- 5,000 a year of the body that holds a rubber suction cup, hangs it from the robot's tool and shares out its vacuum.
- Datum: centre of the flat seat for the cup's neck, z up.
- Cup, below: a TPU collar of 60 Shore A, 10.7 mm outside at the seat, with a 5 mm hole 4.5 mm long. Under it is a recess of 7.3 mm diameter, ringed by rubber lugs that end at z = -7.2. Goods come up to the lugs, and domes bulge 0.35 mm past them; this body must stay clear of them. The collar must seal, hold 11 N and pull off by hand.
- Tool, above: M5 x 0.8 male fitting on the axis, up to 5 mm of thread, carrying air.
- Sides: an M5 plug or hose in each of four directions at 90°. Plugs reach 4 mm in, on 7 mm washers, at 1 N m; heads are 8.1 mm over corners.
- Room: 18 x 18 mm, up to z = 12. Mass 5 g at most.
- Vacuum to -90 kPa.

Threads that fitters reopen call for metal, and 5 g rules out brass. Aluminium 6061-T6 comes to about 4 g. The block is turned from 15 mm bright square bar, so the drawn faces serve as seal lands. Turning the corners to 18.5 mm leaves flats 10.8 mm wide, enough for the plug heads. The ports are then drilled and tapped, opposite ones as a single through thread, and the block is anodised.

The spigot is one piece with the block, since a screwed one would find only 1.5 mm of metal under the cross bores. Its 5.8 mm stem and two 6.4 mm barbs squeeze the collar to seal it. A 6.5 mm flange sits 4.6 mm below the seat, 0.1 mm more than the collar's length, so the rubber snaps in behind it. A 30° lead-in helps it on.

The tip ends at z = -5.7, 1.5 mm short of the lugs' ends. Side ports at z = 4 leave 1.5 mm of floor, and plug tips clear the top fitting by 1 mm.

CAD program (build123d, mm):

```python
"""Block. Five-port block with its barbed spigot; the origin is the middle of the seat for the neck."""

from math import radians, tan
from build123d import *

NECK_HOLE = 5
COLLAR_HEIGHT = 4.5
BLOCK_WIDTH, BLOCK_HEIGHT, CORNER_D = 15, 9, 18.5
THREAD_D = 5
TAP_DRILL = 4.2
COUNTERSINK_D = 5.2
SIDE_PORTS, PORT_DROP = 4, 5
SIDE_THREAD = BLOCK_WIDTH / 2  # opposite ports are one thread, tapped through
TOP_THREAD = 6  # takes a stud or fitting with up to 5 mm of thread
TOP_DRILL_DEPTH, DRILL_POINT = 7.5, 140
SPIGOT_D, SPIGOT_GRIP = NECK_HOLE + 0.8, COLLAR_HEIGHT + 0.1
SPIGOT_BORE, BORE_MOUTH_D = 3.5, 4.4
BARB_D, BARB_LENGTH, BARB_LAND, BARB_DEPTHS = 6.4, 0.7, 0.2, (0.9, 2.4)
FLANGE_D, FLANGE_RIM = 6.5, 0.2  # the flange carries the load
FLANGE_LEAD_IN, LEAD_IN_ANGLE = 0.9, 30  # flat enough that the neck slides on by hand
PORT_Z = BLOCK_HEIGHT - PORT_DROP
PORT_ANGLES = [k * 360 / SIDE_PORTS for k in range(SIDE_PORTS)]
SPIGOT_LENGTH = SPIGOT_GRIP + FLANGE_RIM + FLANGE_LEAD_IN
SPIGOT_TIP_D = FLANGE_D - 2 * FLANGE_LEAD_IN * tan(radians(LEAD_IN_ANGLE))


def slope(angle):
    return tan(radians(angle))


barbs = [point for depth in BARB_DEPTHS for point in (
    (SPIGOT_D / 2, -depth), (BARB_D / 2, -depth), (BARB_D / 2, -depth - BARB_LAND), (SPIGOT_D / 2, -depth - BARB_LENGTH))]
flange = [(SPIGOT_D / 2, -SPIGOT_GRIP), (FLANGE_D / 2, -SPIGOT_GRIP), (FLANGE_D / 2, -SPIGOT_GRIP - FLANGE_RIM),
          (SPIGOT_TIP_D / 2, -SPIGOT_LENGTH)]
with BuildPart() as block:
    # square body with turned corners
    with BuildSketch():
        Rectangle(BLOCK_WIDTH, BLOCK_WIDTH)
        Circle(CORNER_D / 2, mode=Mode.INTERSECT)
    extrude(amount=BLOCK_HEIGHT)
    # spigot and its air way
    with BuildSketch(Plane.XZ):
        Polygon((0, 0), (SPIGOT_D / 2, 0), *barbs, *flange, (0, -SPIGOT_LENGTH), align=None)
    revolve(axis=Axis.Z)
    with Locations(Pos(Z=-SPIGOT_LENGTH) * Rot(X=180)):
        CounterSinkHole(SPIGOT_BORE / 2, BORE_MOUTH_D / 2, counter_sink_angle=90)
    # side ports
    with Locations(*[Rot(Z=a) * Pos(BLOCK_WIDTH / 2, 0, PORT_Z) * Rot(Y=90) for a in PORT_ANGLES]):
        CounterSinkHole(THREAD_D / 2, COUNTERSINK_D / 2, SIDE_THREAD, 90)
    # top port, which ends in the drill's point
    with Locations((0, 0, BLOCK_HEIGHT)):
        CounterSinkHole(THREAD_D / 2, COUNTERSINK_D / 2, TOP_THREAD, 90)
        Hole(TAP_DRILL / 2, TOP_DRILL_DEPTH)
    with Locations((0, 0, BLOCK_HEIGHT - TOP_DRILL_DEPTH)):
        Cone(0, TAP_DRILL / 2, TAP_DRILL / 2 / slope(DRILL_POINT / 2), align=(Align.CENTER, Align.CENTER, Align.MAX), mode=Mode.SUBTRACT)

result = block.part
```
